An insulator for each end of a servo motor's stator stack. Heights are from the stack's end face.
- Twelve teeth 11.5 wide; slots end 51.5 out along each tooth; stack bore 78.6. Four 3 mm holes on a 111 circle, in line with teeth.
- Slot liners 0.25 thick stand 2.5 out of the stack and must not slide out.
- Coils lie between 42.5 and 51.2 from the axis and build up 4.1 at the inside, growing to 6.4 at the outside. Turns must stay off the slot wedges further in, and off the housing, 118.5 in bore.
- At the rear end, a ring board sits at 13.5 on 3 mm holes on the same circle. It drops over 24 solder pins of 1.2, placed 54.6 along each tooth and 6 to either side.
- Winding tension, soldering, then 120 °C for life. Flame rating V0.
- 24,000 a year.

One moulding serves both ends, so there is one tool; the front copy's pin holes simply stay empty. PBT with 30 percent glass holds its shape at 120 °C and comes in a V0 grade.

Each tooth gets a saddle 3.6 high with rounded edges for the wire. From 2.7 up it widens by the liner's thickness, so ledges shut the liners in with 0.2 to spare. The coil then reaches 7.7 at the inside and 10 at the outside. A guard 9 high holds it on the inside, and a wall 10.5 high on the outside. Two ribs on each guard keep the first turns at 42.5, off the wedges.

Bosses in the wall hold the pins 4.5 deep. Four posts carry the board at 13.5. Their lower pegs go into the stack and their upper pegs, 4 long, guide the board before the pins enter it. The saddles are cored from below to keep the walls even.

The part in CadQuery (millimetres):

```python
"""End insulator."""

import math
import cadquery as cq

LEAD_IN = 0.5
DRAFT = 1
CORE_DRAFT = 2
TEETH, TOOTH_W, TOOTH_ROOT = 12, 11.5, 51.5
HALF_PITCH = 180 / TEETH
PIN_CIRCLE = 111
LINER_T = 0.25
LINER_OVER = 2.5
INSULATOR_D, INSULATOR_T, INSULATOR_WALL, RING_H, INSULATOR_H = 117, 2, 1.6, 10.5, 13.5
SADDLE_T, SADDLE_ROUND, LEDGE_H = 3.6, 0.8, LINER_OVER + 0.2  # the saddle's ledges shut the liners in
GUARD_R, GUARD_H, GUARD_SPAN, GUARD_RIBS, RING_R = 39.8, 9, 24, 8, 54.4
PEG_D, PEG_L, BOARD_PEG_L = 2.8, 2.5, 4
COIL_FROM = 42.5
COIL_END = (54.6, 6)  # its terminal pin, along and beside the tooth
TERMINAL_D = 1.2
TERMINAL_IN = 4.5
TERMINAL_BOSS_D = 3.8


def tan(angle):
    return math.tan(math.radians(angle))


def polar(r, angle):
    return r * math.cos(math.radians(angle)), r * math.sin(math.radians(angle))


def turned(point, angle):
    c, s = polar(1, angle)
    return point[0] * c - point[1] * s, point[0] * s + point[1] * c


def revolved(points, angle=360):
    """A profile of (radius, height) points, revolved about Z."""
    return cq.Workplane("XZ").polyline(points).close().revolve(angle, (0, 0), (0, 1))


def insulator_tooth():
    """A saddle for the coil, with a ledge over the end of each liner, and a guard whose ribs keep the turns clear of the wedges."""
    long = TOOTH_ROOT - LINER_T - COIL_FROM
    saddle = (
        cq.Workplane(origin=(GUARD_R + 0.4, 0, 0))
        .box(TOOTH_ROOT - GUARD_R, TOOTH_W, SADDLE_T, centered=(False, True, False))
        .edges("|X and >Z")
        .fillet(SADDLE_ROUND)
    )
    ledges = (
        cq.Workplane(origin=(COIL_FROM, 0, LEDGE_H))
        .box(long, TOOTH_W + 2 * LINER_T, SADDLE_T - LEDGE_H, centered=(False, True, False))
        .edges("|X and >Z")
        .fillet(SADDLE_ROUND)
    )
    guard = revolved(
        [
            (GUARD_R, 0),
            (GUARD_R + INSULATOR_WALL, 0),
            (GUARD_R + INSULATOR_WALL - 0.2, GUARD_H),
            (GUARD_R + 0.2, GUARD_H),
        ],
        GUARD_SPAN,
    ).rotate((0, 0, 0), (0, 0, 1), -GUARD_SPAN / 2)
    rib_l = COIL_FROM - GUARD_R - 0.6
    ribs = (
        cq.Workplane(origin=(COIL_FROM - rib_l / 2, 0, SADDLE_T))
        .pushPoints([(0, -GUARD_RIBS / 2), (0, GUARD_RIBS / 2)])
        .rect(rib_l, 1.2)
        .extrude(GUARD_H - SADDLE_T, taper=DRAFT)
    )
    # cored from below
    core = (
        cq.Workplane(origin=(COIL_FROM + long / 2, 0, 0))
        .placeSketch(cq.Sketch().rect(long - 1, TOOTH_W - 2 * INSULATOR_WALL).vertices().fillet(1))
        .extrude(SADDLE_T - INSULATOR_WALL, taper=CORE_DRAFT)
    )
    return saddle.union(ledges).union(guard).union(ribs).cut(core)


def make_end_insulator():
    insulator = (
        cq.Workplane()
        .transformed(rotate=(0, 0, HALF_PITCH))
        .circle(INSULATOR_D / 2)
        .polygon(TEETH, 2 * TOOTH_ROOT / math.cos(math.radians(HALF_PITCH)))
        .extrude(INSULATOR_T)
    )
    # the outer wall keeps the end turns off the housing
    lean = RING_H * tan(DRAFT)
    insulator = insulator.union(
        revolved(
            [
                (RING_R, 0),
                (RING_R + INSULATOR_WALL + lean, 0),
                (RING_R + INSULATOR_WALL, RING_H),
                (RING_R + lean, RING_H),
            ]
        )
    )
    tooth = insulator_tooth()
    for k in range(TEETH):
        insulator = insulator.union(tooth.rotate((0, 0, 0), (0, 0, 1), 2 * HALF_PITCH * k))
    # a boss in the wall for each terminal pin; those of the front copy stay empty
    bosses = (
        cq.Workplane()
        .pushPoints(terminals())
        .circle(TERMINAL_BOSS_D / 2 + lean)
        .extrude(RING_H, taper=DRAFT)
    )
    pin_holes = (
        cq.Workplane(origin=(0, 0, RING_H - TERMINAL_IN))
        .pushPoints(terminals())
        .circle(TERMINAL_D / 2)
        .extrude(TERMINAL_IN)
    )
    insulator = insulator.union(bosses).cut(pin_holes)
    # four posts, whose pegs go into the stack below, and into the board above before the pins do
    post = pegged_post()
    for k in range(4):
        insulator = insulator.union(post.translate((*polar(PIN_CIRCLE / 2, 90 * k), 0)))
    return insulator


def pegged_post():
    r = PEG_D / 2
    return revolved(
        [
            (0, -PEG_L),
            (r - 0.1, -PEG_L),
            (r, 0),
            (r + 0.8, 0),
            (r + 0.6, INSULATOR_H),
            (r, INSULATOR_H),
            (r - 0.05, INSULATOR_H + BOARD_PEG_L - 1),
            (r - LEAD_IN, INSULATOR_H + BOARD_PEG_L),
            (0, INSULATOR_H + BOARD_PEG_L),
        ]
    )


def coil_ends(k):
    """The pins at the start and the finish of coil k."""
    return [turned((COIL_END[0], side * COIL_END[1]), 2 * HALF_PITCH * k) for side in (-1, 1)]


def terminals():
    return [end for k in range(TEETH) for end in coil_ends(k)]


result = make_end_insulator()
```
